The front fork of a robotic mower hangs on this shaft. It steers, and it drops 8 mm when someone lifts the nose, which stops the blades.

Heights are from the fork's top face. The fork has four 5.5 mm holes on a 36 mm circle. A lip seal for 20 mm runs at 7 to 14 mm. The steering sleeve above it has a 20 mm bore from 14.5 to 52 mm, then a hexagon of 16 mm across flats up to 67 mm. With the wheel set straight, each of the fork's holes lies 15° from the nearest corner of this hexagon. The wheel's load must enter the sleeve at 52 mm.

Above the sleeve the shaft carries a stop washer, 15 mm bore and 1.5 mm thick, and a ring magnet, 15 mm bore and 3 mm thick. A cable plug 10.5 mm across must pass through the middle.

Loads are 183 N upward, 6 N m of steering torque, and 144 N sideways at 105 mm below the fork's top. Grease inside, mud below. Quantity: 1,500 a year.

A shaft that must always slide may not rust, so I turn it from stainless bar and bore it 12 mm for the plug.

The sideways push bends it most where it enters the sleeve: 144 N × 119.5 mm = 17.2 N m. With 19.95 mm outside and 12 mm inside, that gives 25 MPa.

A 48 mm flange, 6 mm thick, takes four M5 screws from the fork and ends 1 mm below the seal. The round part runs up to 52 mm, where a shoulder bears under the sleeve's hexagon. About 66 mm² of contact carries 183 N at 3 MPa.

The milled hexagon measures 15.9 mm and is 23 mm long: the sleeve's 15 mm plus the 8 mm drop, so it stays fully engaged. Above it the shaft steps down to 14.95 mm for washer and magnet, which a circlip holds. The washer rests 8 mm above the sleeve and so ends the drop. The wall under the circlip's groove is thinnest, at 1.15 mm.

CAD program (build123d, mm):

```python
"""Steering shaft. On the ground the shoulder under its hexagon bears the nose; lifted, it hangs by the washer under its ring magnet.

Z points up, and the fork's top face lies at z = 188.
"""

import math
from build123d import *

FORK_T = 4
FORK_Z = 184
SHAFT_FLANGE_D, SHAFT_FLANGE_T, SHAFT_PCD, SHAFT_BORE = 48, 6, 36, 12
SHAFT_D, SHAFT_HEX, SHAFT_END_D, SHAFT_PLAY, HEX_PLAY = 20, 16, 15, 0.05, 0.1
WHEEL_DROP = 8  # the shaft slides down its sleeve by this much when the nose is lifted
QUILL_HEX_Z = 240
QUILL_TOP_Z = 255
DROP_WASHER, RING_MAGNET = (21, 1.5), (30, 3)  # outside, thickness
CIRCLIP = {12: (11.5, 1), 15: (14.3, 1), 25: (23.9, 1.2)}  # DIN 471: groove, thickness


def tan(degrees):
    return math.tan(math.radians(degrees))


def polar(radius, degrees, about=(0, 0)):
    return about[0] + radius * math.cos(math.radians(degrees)), about[1] + radius * math.sin(math.radians(degrees))


def circle_of(radius, count, first=0, about=(0, 0)):
    return [polar(radius, first + 360 * k / count, about) for k in range(count)]


def outline(points, radius=0, grow=0):
    """A polygon with round corners, grown or shrunk all round."""
    with BuildSketch(mode=Mode.PRIVATE) as sketch:
        Polygon(*points, align=None)
        if radius:
            fillet(sketch.vertices(), radius)
        if grow:
            offset(amount=grow, kind=Kind.INTERSECTION)
    face = sketch.face()
    return face if face.normal_at().Z > 0 else -face


def peg(d, start_z, end_z, at=(0, 0), draft=0):
    """A cylinder of diameter d at start_z; with draft it narrows toward end_z."""
    plane, length = Plane((*at, start_z), x_dir=(1, 0, 0), z_dir=(0, 0, end_z - start_z)), abs(end_z - start_z)
    return Solid.make_cone(d / 2, d / 2 - length * tan(draft), length, plane) if draft else Solid.make_cylinder(d / 2, length, plane)


def turned(profile):
    """A profile (radius, z) revolved about the z axis; a third number rounds that corner."""
    with BuildSketch(mode=Mode.PRIVATE) as side:
        add(outline([corner[:2] for corner in profile]))
        for r, z, radius in (corner for corner in profile if len(corner) == 3):
            fillet(side.vertices().sort_by_distance((r, z, 0))[0], radius)
    return Solid.revolve(Plane.XZ * side.face(), 360, Axis.Z)


def grooved(d, clip_z, r):
    """The corners of a circlip's groove in a shank of radius r; the clip lies on clip_z."""
    groove_d, width = CIRCLIP[d]
    return [(r, clip_z), (groove_d / 2, clip_z), (groove_d / 2, clip_z + width + 0.1), (r, clip_z + width + 0.1)]


SHAFT_Z, SHAFT_R, SHAFT_HEX_BLANK_R = FORK_Z + FORK_T, (SHAFT_D - SHAFT_PLAY) / 2, 9
DROP_WASHER_Z = QUILL_TOP_Z + WHEEL_DROP
RING_MAGNET_Z = DROP_WASHER_Z + DROP_WASHER[1]
SHAFT_CLIP_Z = RING_MAGNET_Z + RING_MAGNET[1]
SHAFT_TOP_Z, SHAFT_END_R = SHAFT_CLIP_Z + 2.5, (SHAFT_END_D - SHAFT_PLAY) / 2
SHAFT_PROFILE = [  # radius, z
    (SHAFT_FLANGE_D / 2, SHAFT_Z), (SHAFT_FLANGE_D / 2, SHAFT_Z + SHAFT_FLANGE_T), (SHAFT_R, SHAFT_Z + SHAFT_FLANGE_T), (SHAFT_R, QUILL_HEX_Z - 1.2), (SHAFT_R - 0.4, QUILL_HEX_Z),
    (SHAFT_HEX_BLANK_R, QUILL_HEX_Z), (SHAFT_HEX_BLANK_R, DROP_WASHER_Z - 0.5), (SHAFT_HEX_BLANK_R - 0.5, DROP_WASHER_Z), (SHAFT_END_R, DROP_WASHER_Z),
    *grooved(SHAFT_END_D, SHAFT_CLIP_Z, SHAFT_END_R), (SHAFT_END_R, SHAFT_TOP_Z - 0.4), (SHAFT_END_R - 0.4, SHAFT_TOP_Z),
]

with BuildPart() as shaft:
    add(turned([(SHAFT_BORE / 2, SHAFT_Z), *SHAFT_PROFILE, (SHAFT_BORE / 2, SHAFT_TOP_Z)]))
    with BuildSketch(Plane.XY.offset(QUILL_HEX_Z)):
        Circle(SHAFT_D)
        RegularPolygon((SHAFT_HEX - HEX_PLAY) / 2, 6, major_radius=False, mode=Mode.SUBTRACT)
    extrude(amount=DROP_WASHER_Z - QUILL_HEX_Z, mode=Mode.SUBTRACT)
    add([peg(5, SHAFT_Z, SHAFT_Z + SHAFT_FLANGE_T, at) for at in circle_of(SHAFT_PCD / 2, 4, 45)], mode=Mode.SUBTRACT)

result = shaft.part
```
